- The cap closes the end of a worm's bearing holder in a rotary table and clamps the bearings' outer rings. Coolant must stay out and oil in.
- Depths are from the holder's outer face.
- Holder: 32 mm bore, 60 mm flange. The bearing pair, 32 mm outside, ends 7.5 mm deep, or slightly deeper if the pair is narrow.
- Turning inside: a 25 mm lock nut up to 2.5 mm depth, and the worm's end up to 1.5 mm depth.
- Four M4 screws pull cap and holder to the casting with 1.9 kN each. They lie on a 52 mm circle, at ±72 and ±126 degrees.
- Four M5 set screws, on a 50 mm circle at ±90 and ±108 degrees, stand out of the holder by up to 4.5 mm. A key must reach them with the cap on.
- Free diameter: 61 mm.
- 600 a year.

The cap must press on the bearings and on nothing else. Its flange therefore stands 0.7 mm clear of the holder. If the flange touched first, a narrow bearing pair would stay loose and the worm would have end play.

The 31.97 mm spigot meets the outer ring with a face 2 mm wide. A blind 26 mm recess clears the lock nut by 0.5 mm all round and the worm's end by 1 mm. Because it is blind, only the spigot needs a seal: a 1.5 mm O-ring in a groove 1.2 mm deep.

The screws pull 10 mm outside the spigot. The 4.8 mm flange bends there to 4 × 1,900 × 10 / (π × 32 × 4.8² / 6) = 200 MPa on average, which C45 carries.

Holes of 5.5 mm let the set screws stand inside the flange and a key reach them. Even at 4.5 mm they end 1 mm below its face.

The cap is turned, then drilled.

The part in CadQuery (millimetres):

```python
"""Holder cap. Z points out of the holder, whose outer face is at z = 63; depths run the other way."""

import math
import cadquery as cq

EDGE = 0.5
PLAY = 0.03


def polar(r, angles):
    return [(r * math.cos(math.radians(a)), r * math.sin(math.radians(a))) for a in angles]


HOLDER_END = 63
CAP_FLANGE, CAP_END = HOLDER_END + 0.7, 68.5  # the flange stands clear of the holder, so that the cap clamps even the narrowest bearing pair
CAP_START, BORE_END = 55.5, 62.5
SPIGOT_R, FLANGE_R, BORE_R = (32 - PLAY) / 2, 60 / 2, 26 / 2
CAP_GROOVE = (29.6, 57.5, 59.7)
CAP_HOLES = polar(26, (72, 126, -72, -126))
PUSH_HOLES = polar(25, (90, 108, -90, -108))

groove_d, groove_start, groove_end = CAP_GROOVE

result = (
    cq.Workplane("XZ")
    .polyline([
        (BORE_R + EDGE, CAP_START),
        (SPIGOT_R - EDGE, CAP_START),
        (SPIGOT_R, CAP_START + EDGE),
        (SPIGOT_R, groove_start),
        (groove_d / 2, groove_start),
        (groove_d / 2, groove_end),
        (SPIGOT_R, groove_end),
        (SPIGOT_R, CAP_FLANGE),
        (FLANGE_R - EDGE, CAP_FLANGE),
        (FLANGE_R, CAP_FLANGE + EDGE),
        (FLANGE_R, CAP_END - EDGE),
        (FLANGE_R - EDGE, CAP_END),
        (0, CAP_END),
        (0, BORE_END),
        (BORE_R, BORE_END),
        (BORE_R, CAP_START + EDGE),
    ])
    .close()
    .revolve(360, (0, 0), (0, 1))
)

result = result.faces(">Z").workplane(origin=(0, 0, CAP_END)).pushPoints(CAP_HOLES).hole(4.5)
result = result.faces(">Z").workplane(origin=(0, 0, CAP_END)).pushPoints(PUSH_HOLES).hole(5.5)
```
